- Wanted: the upright shaft of a T-handle that sets the gap of a jeweller's rolling mill. The user turns it with one hand.
- Heights are from the top of the bridge that carries it. The bridge is 6 mm thick, with a 12 mm hole, and the stem must turn in it without lifting out.
- It drives two idlers, module 1, 20 teeth, 20°. Their axes are 19 mm to either side, and their teeth run from 0 to 10 mm.
- A sheet guard lies above them, its top at 14 mm, with a 24 mm hole. The stem goes in from above, after the guard.
- The handle's bar is 85 mm long and 8 mm thick, 8.03 at its middle. Fingers need 30 mm between bar and guard.
- A hard twist is 8 N m.
- 2,000 a year; workshop air and oily hands.

Centres of 19 mm and 20-tooth idlers call for 18 teeth, 20 mm over the tips. That passes the guard's hole, so I cut the teeth on the stem itself and need no separate pinion. The whole piece comes from 20 mm C45 bar.

The teeth are full up to 13 mm. Above that the stem narrows to 15.4 mm, just below the teeth's 15.5 mm root, so the hob runs out into air. It tapers on to a 13 mm waist, where 8 N m gives only 19 MPa, and widens again to a 20 mm head.

The bar goes through an 8 mm cross hole at 52.5 mm and grips by 0.03 mm. Under it 34.5 mm is free for fingers.

Below the teeth an 11.94 mm journal, 6.2 mm long, runs in the bridge. An M8 tail takes a nut and washer, which clamp on the journal's end and leave 0.2 mm of play.

CAD program (CadQuery, mm):

```python
"""Stem. z = 0 is the bridge's top. The pinion's teeth run out in the flare."""

from math import acos, cos, pi, radians, sin, tan
import cadquery as cq

EDGE = 0.5  # chamfer on turned ends
PLAY = 0.06  # running fits, off the shaft
FLOAT = 0.2  # end play
PITCH = {3: 0.5, 4: 0.7, 5: 0.8, 6: 1, 8: 1.25, 10: 1.5}  # ISO metric coarse
STEM_PINION = (1, 18, 0, 0.1)
BRIDGE_T = 6
STEM_JOURNAL_D = 12
STEM_TAIL, STEM_TEETH, STEM_FLARE, STEM_WAIST, STEM_HEAD, STEM_H = 20, 13, 17, 39, 42.5, 62.5
STEM_D, STEM_FOOT_D, STEM_WAIST_D, STEM_THREAD = 20, 15.4, 13, 8
BAR_D = 8
BAR_Z = (STEM_HEAD + STEM_H) / 2


def tooth_gaps(module, teeth, shift, backlash, height):
    """Involute gaps at 20 degrees, with a tooth on +x."""
    pressure, pitch = radians(20), module * teeth / 2
    base, root, out = pitch * cos(pressure), pitch + module * (shift - 1.25), pitch + module * (shift + 1.1)

    def flank(r):
        roll = acos(min(base / r, 1))
        turn = (module * (pi / 2 - 2 * shift * tan(pressure)) + backlash) / (2 * pitch) + tan(roll) - roll - tan(pressure) + pressure
        return r * cos(turn), r * sin(turn)

    side = [flank(base + (out - base) * (k / 5) ** 1.5) for k in range(6)]
    mirrored = [(x, -y) for x, y in side]
    foot_x, foot_y = flank(root)
    profile = (
        cq.Workplane("XY")
        .moveTo(foot_x, -foot_y)
        .lineTo(*mirrored[0])
        .spline(mirrored[1:], includeCurrent=True)
        .lineTo(out + module, 0)
        .lineTo(*side[-1])
        .spline(side[-2::-1], includeCurrent=True)
        .lineTo(foot_x, foot_y)
        .threePointArc((root, 0), (foot_x, -foot_y))
        .close()
    )
    gap = cq.Sketch().face(profile.val()).vertices("<X").fillet(0.42 * module).reset()
    return cq.Workplane("XY").polarArray(0, 180 / teeth, 360, teeth).placeSketch(gap).extrude(height)


under, journal = -BRIDGE_T - FLOAT, STEM_JOURNAL_D - PLAY
pitch = PITCH[STEM_THREAD]
core = STEM_THREAD - 1.5 * pitch  # relief for the threading tool
relief_r = 0.5
tip_chamfer = 0.7 * pitch

stem = (
    cq.Workplane("XZ")
    .moveTo(0, STEM_H)
    .lineTo(STEM_D / 2 - EDGE, STEM_H)
    .lineTo(STEM_D / 2, STEM_H - EDGE)
    .lineTo(STEM_D / 2, STEM_HEAD)
    .lineTo(STEM_WAIST_D / 2, STEM_WAIST)
    .lineTo(STEM_FOOT_D / 2, STEM_FLARE)
    .lineTo(STEM_D / 2, STEM_TEETH)
    .lineTo(STEM_D / 2, EDGE)
    .lineTo(STEM_D / 2 - EDGE, 0)
    .lineTo(journal / 2, 0)
    .lineTo(journal / 2, under)
    .lineTo(core / 2 + relief_r, under)
    .tangentArcPoint((-relief_r, -relief_r))
    .lineTo(core / 2, under - 1.2 * pitch)
    .lineTo(STEM_THREAD / 2, under - 2.6 * pitch)
    .lineTo(STEM_THREAD / 2, -STEM_TAIL + tip_chamfer)
    .lineTo(STEM_THREAD / 2 - tip_chamfer, -STEM_TAIL)
    .lineTo(0, -STEM_TAIL)
    .close()
    .revolve(360, (0, 0, 0), (0, 1, 0))
)
stem = stem.cut(tooth_gaps(*STEM_PINION, STEM_FLARE))
stem = stem.cut(cq.Workplane("YZ", origin=(0, 0, BAR_Z)).circle(BAR_D / 2).extrude(STEM_D, both=True))

result = stem
```
